A servomotor drives a ball screw through a bellows coupling between two plates 45 mm apart, and this part must line up motor and screw and keep fingers off the coupling. With z = 0 on the rear plate's inner face, the rear plate has a 30.04 mm hole with 5.5 mm of depth free, the front plate a 14.99 mm bearing seat with 3 mm free, the coupling is 19 mm across from z = 6 to 32, and the screw's end beyond it is 6 mm thick. The coupling's M2.5 clamp screw at z = 28, 6.5 mm off the axis, is put in and tightened from the side after assembly; twelve pieces are needed a year.

The two holes that need lining up are both round, so a turned sleeve with a spigot at each end does it. The spigots are 30 mm and 14.96 mm, which leaves 0.04 and 0.03 mm of play on diameter. They are 5 and 2.5 mm long, so each stops 0.5 mm short of the part beyond it.

Between them the body is 33 mm across and exactly 45 mm long; its shoulders are clamped by the plates. A 26 mm bore gives the coupling 3.5 mm all round, and a 12 mm bore at the front passes the screw.

One window, a round 8 mm hole at x = 6.5, z = 28, milled 9.5 mm deep from the +y side, lets the clamp screw with its 4.5 mm head and its key in. The rest stays closed. The coupling turns 7 mm behind the hole. A cut of the same width right across the sleeve would be simpler to place, but it would leave a slot 30 mm long, and ISO 13857 asks 20 mm behind a slot of this width. Behind a round hole 5 mm is enough, so the part keeps fingers off. Turning 6061 bar makes both spigots true to one axis, which is the part's purpose.

CAD program (build123d, mm):

```python
"""Coupling guard. Stands clamped between the plates, with one spigot in the screw's bearing seat and one in the servo's pilot hole, and so
lines the two up. The window is for the coupling's key; z = 0 is the rear plate's inner face"""

from build123d import *

LEAD_IN = 0.3
PLATE = 8
RAIL = 45
SERVO_PILOT = 30
COUPLING_Z = -47
COUPLING_SCREWS = (4, 22)
GUARD_WINDOW = (6.5, PLATE + RAIL + COUPLING_Z + COUPLING_SCREWS[1], 8, 9.5)  # x, z, diameter and depth; round, as a slot would let fingers reach the coupling


def turned(steps, bores=(), lead_in=LEAD_IN):
    """The half section of a turned piece from (diameter, from, to) outside and inside, with the corners at its two ends chamfered, those of the bores too."""
    z0, z1 = steps[0][1], steps[-1][2]
    with BuildSketch(Plane.XZ) as sketch:
        for sizes, mode in ((steps, Mode.ADD), (bores, Mode.SUBTRACT)):
            for d, a, b in sizes:
                with Locations((0, a)):
                    Rectangle(d / 2, b - a, align=Align.MIN, mode=mode)
        ends = [v for v in sketch.vertices() if v.X > 0 and min(abs(v.Y - z0), abs(v.Y - z1)) < 1e-6]
        if lead_in:
            chamfer(ends, lead_in)
    return sketch.sketch


outside, (x, z, d, depth) = 33, GUARD_WINDOW
with BuildPart() as part:
    revolve(turned([(SERVO_PILOT, -5, 0), (outside, 0, RAIL), (14.96, RAIL, RAIL + 2.5)], [(26, -5, RAIL - 3), (12, RAIL - 3, RAIL + 2.5)]), Axis.Z)
    with Locations((x, outside / 2, z)):
        Cylinder(d / 2, 2 * depth, rotation=(90, 0, 0), mode=Mode.SUBTRACT)

result = part.part
```
